Under the sloping part of a straw chute, a support is needed on each of two level steel arms, 100 mm wide. Measure x from the chute's lower bend toward its upper end, and height from the arm's top. The chute is 2 mm sheet and rises at 31°. Its underside is 32 mm up at x = 10 and 168 mm up at x = 236, and its upper edge is at x = 246. Lumps of straw drop on it with up to 300 N. The chute's place depends on these supports alone while it is being welded. Yearly number: 50.

The support has to hold a slope at the right height, and a flat plate on edge does that with one laser cut and no fold. I make it from 3 mm S235, thick enough to weld to the 2 mm chute without burning away.

The upper edge follows the chute's underside from x = 10 to 236, so it also sets the 31° slope during welding. A straight edge alone doesn't stop the chute from sliding down that slope, though, nor set its place sideways: the chute's upper edge would have to be held 10 mm beyond both supports' tips, measured level, until it is tacked. So each support has a tab in the middle of its upper edge, 20 mm long and 2 mm high, that ends flush in a slot of the chute. I ask the chute's designer for these two slots, as without them the chute would stand 2 mm too high. Their middles are 1020 mm apart and 144 mm from the chute's upper edge, measured down the slope. Both are 20.5 mm long; one is 3.5 mm wide and the other 6 mm, so the distance between the supports may be 1.5 mm out either way. The tabs stand square to the slope, and the chute is set down on them in that direction. The support's edge stops 10 mm short of both the bend and the chute's end, clear of the bend radius. The foot is 166 mm long and ends 60 mm before the upper tip, and the rear edge leans out from there to the tip. Strength isn't in question: even with the 300 N at the upper tip, the foot sees less than 4 MPa.

CAD program (CadQuery, mm):

```python
"""Chute rib.

The origin is at the chute's lower bend, in the middle of its sheet and 27 mm above the arm's top, so the foot is at z = -27.
The constants below give x and z in the whole machine, with heights over the floor.
"""

from math import atan2, cos, tan
import cadquery as cq

THIN = 2
SHEET = 3
TUBE_100x60 = (100, 60, 3)
SPAR_Z = 2440
CHUTE_TOP = (-984, 2645)
CHUTE_KNEE = (-1230, 2497)
TAB_L = 20  # along the slope, in a slot of the chute


def side_view(x, z):
    """A workplane for sketches in the machine's x and z, for a piece whose origin lies at this x and z."""
    return cq.Workplane("XZ", origin=(-x, 0, -z))


CHUTE_SLOPE = atan2(CHUTE_TOP[1] - CHUTE_KNEE[1], CHUTE_TOP[0] - CHUTE_KNEE[0])


def on_chute(x, side):
    """A point of the slope's upper (1) or lower (-1) face."""
    return x, CHUTE_KNEE[1] + (x - CHUTE_KNEE[0]) * tan(CHUTE_SLOPE) + side * THIN / 2 / cos(CHUTE_SLOPE)


foot, ends = SPAR_Z + TUBE_100x60[1] / 2, (CHUTE_KNEE[0] + 10, CHUTE_TOP[0] - 10)
middle, half = sum(ends) / 2, TAB_L / 2 * cos(CHUTE_SLOPE)
lean = THIN * cos(CHUTE_SLOPE) * tan(CHUTE_SLOPE)  # sets the tab square to the chute
tab = [on_chute(middle + half, -1), on_chute(middle + half - lean, 1), on_chute(middle - half - lean, 1), on_chute(middle - half, -1)]

result = (
    side_view(*CHUTE_KNEE)
    .polyline([(ends[0], foot), (ends[1] - 60, foot), on_chute(ends[1], -1), *tab, on_chute(ends[0], -1)])
    .close()
    .extrude(SHEET / 2, both=True)
)
```
